A helper changes this robot's battery between halves, with no tools. Please design the door.

It closes an opening in a flat 1 mm back cover. Measure down from the cover's upper crease, on its middle line. The opening is 112 mm wide, starts at 13 mm and runs out through the cover's lower edge at 68 mm. At 58.9 to 61.9 mm a slot widens it to 118.6 mm. A pressed M2.5 nut sits at 6.5 mm. Above the crease the cover bends away, so the door must end below it.

A 16 mm strap and the pack's connector lie just inside, at the middle of the lower edge. The door carries no load except knocks when the robot falls. Ten a year.

With one nut at the top and a slot at the bottom, the door can hook in below and close with a single thumb screw above.

It is a 1 mm sheet of 5052-H32, 118 mm wide, so it laps the opening by 3 mm at each side. It runs from 1.5 to 60 mm below the crease. That gives 11.5 mm of lap at the top, where the screw's 2.7 mm hole lies.

The lower edge is folded inward by 50° into lips 10 mm long. Their outer ends pass through the slot with 0.3 mm to spare at each side and catch behind the cover. A right-angled lip would have to go straight in; this one slides in at a slant and then pulls the door down flat.

The lip is split in two by a 24 mm gap at the middle, which leaves the 16 mm strap free.

The part in build123d (millimetres):

```python
"""Battery hatch. Its lips hook into two slots of the back cover, and one thumb screw holds it shut.

Drawn in its place on the robot: the cover's upper crease lies at y = 63.5, z = 82. From there the cover runs down,
leaning 7 degrees toward -y, with its outside toward +y.
"""

from math import cos, radians, sin, tan
from build123d import *

SKIN = 1
M2_5_CLEAR = 2.7
BACK_TOP = (63.5, 82)
BACK_LEAN = 7
BACK_LIP_FOLD = 50
HATCH_OPENING, HATCH_LAP, HATCH_TOP, HATCH_FOOT, HATCH_SCREW = (112, -13), 3, -1.5, -60, (0, -6.5)  # on the back cover, from its crease
HATCH_HOOK = 10
HATCH_STRAP_GAP = 24
HIGH = (Align.CENTER, Align.CENTER, Align.MAX)


def outline(*corners):
    """A polygon; a third number on a corner rounds it."""
    with BuildSketch() as sketch:
        points = [corner[:2] for corner in corners]
        turning = sum(a[0] * b[1] - a[1] * b[0] for a, b in zip(points, points[1:] + points[:1]))
        Polygon(*(points if turning > 0 else points[::-1]), align=None)
        for x, y, radius in (corner for corner in corners if len(corner) == 3):
            fillet(sketch.vertices().sort_by_distance((x, y, 0))[0], radius)
    return sketch.sketch


def oblong(x0, x1, y0, y1, radius=0):
    corners = [(x0, y0), (x1, y0), (x1, y1), (x0, y1)]
    return outline(*[(*corner, radius) if radius else corner for corner in corners])


def setback(sheet, angle, radius=None):
    """From the sharp outer corner of a fold back to where its radius starts."""
    return (sheet + (radius or sheet)) * tan(radians(angle) / 2)


def panel(skin, shape, sheet):
    """Adds a flat of sheet behind the plane of its outer face."""
    extrude(skin * shape, amount=sheet, dir=-skin.z_dir)


def fold(skin, start, end, sheet, angle, radius=None):
    """Adds a fold along a flat's edge (the flat lies left of start to end); gives the next flat's plane, y leading on."""
    a, b, radius = skin.from_local_coords(start), skin.from_local_coords(end), radius or sheet
    edge = Plane((a + b) / 2, x_dir=a - b, z_dir=skin.z_dir)
    hinge = Axis(edge.origin - skin.z_dir * (radius + sheet), b - a)
    half = (b - a).length / 2
    revolve(Plane(edge.origin, x_dir=edge.x_dir, z_dir=edge.y_dir) * oblong(-half, half, 0, sheet), hinge, angle)
    return Plane(edge.location * Pos(0, 0, -radius - sheet) * Rot(-angle, 0, 0) * Pos(0, 0, radius + sheet))


def holes(diameter, points, on=Plane.XY, depth=None):
    """Holes square to a plane: right through, or to a depth behind it."""
    with Locations(on), Locations(*points):
        Hole(diameter / 2) if depth is None else Cylinder(diameter / 2, depth, align=HIGH, mode=Mode.SUBTRACT)


BACK_PLANE = Plane((0, *BACK_TOP), x_dir=(-1, 0, 0), z_dir=(0, cos(radians(BACK_LEAN)), -sin(radians(BACK_LEAN))))
HATCH_PLANE = BACK_PLANE.offset(SKIN)

knuckle, half = setback(SKIN, BACK_LIP_FOLD), HATCH_OPENING[0] / 2 + HATCH_LAP
foot, lip, hook = HATCH_FOOT + knuckle, (half - HATCH_STRAP_GAP / 2) / 2, HATCH_HOOK - knuckle
with BuildPart() as part:
    panel(HATCH_PLANE, outline((-half, foot), (half, foot), (half, HATCH_TOP, 4), (-half, HATCH_TOP, 4)), SKIN)
    for x in (-half, HATCH_STRAP_GAP / 2):
        panel(fold(HATCH_PLANE, (x, foot), (x + 2 * lip, foot), SKIN, BACK_LIP_FOLD), outline((-lip, 0), (lip, 0), (lip, hook, 2), (-lip, hook, 2)), SKIN)
    holes(M2_5_CLEAR, [HATCH_SCREW], HATCH_PLANE, SKIN)

result = part.part
```
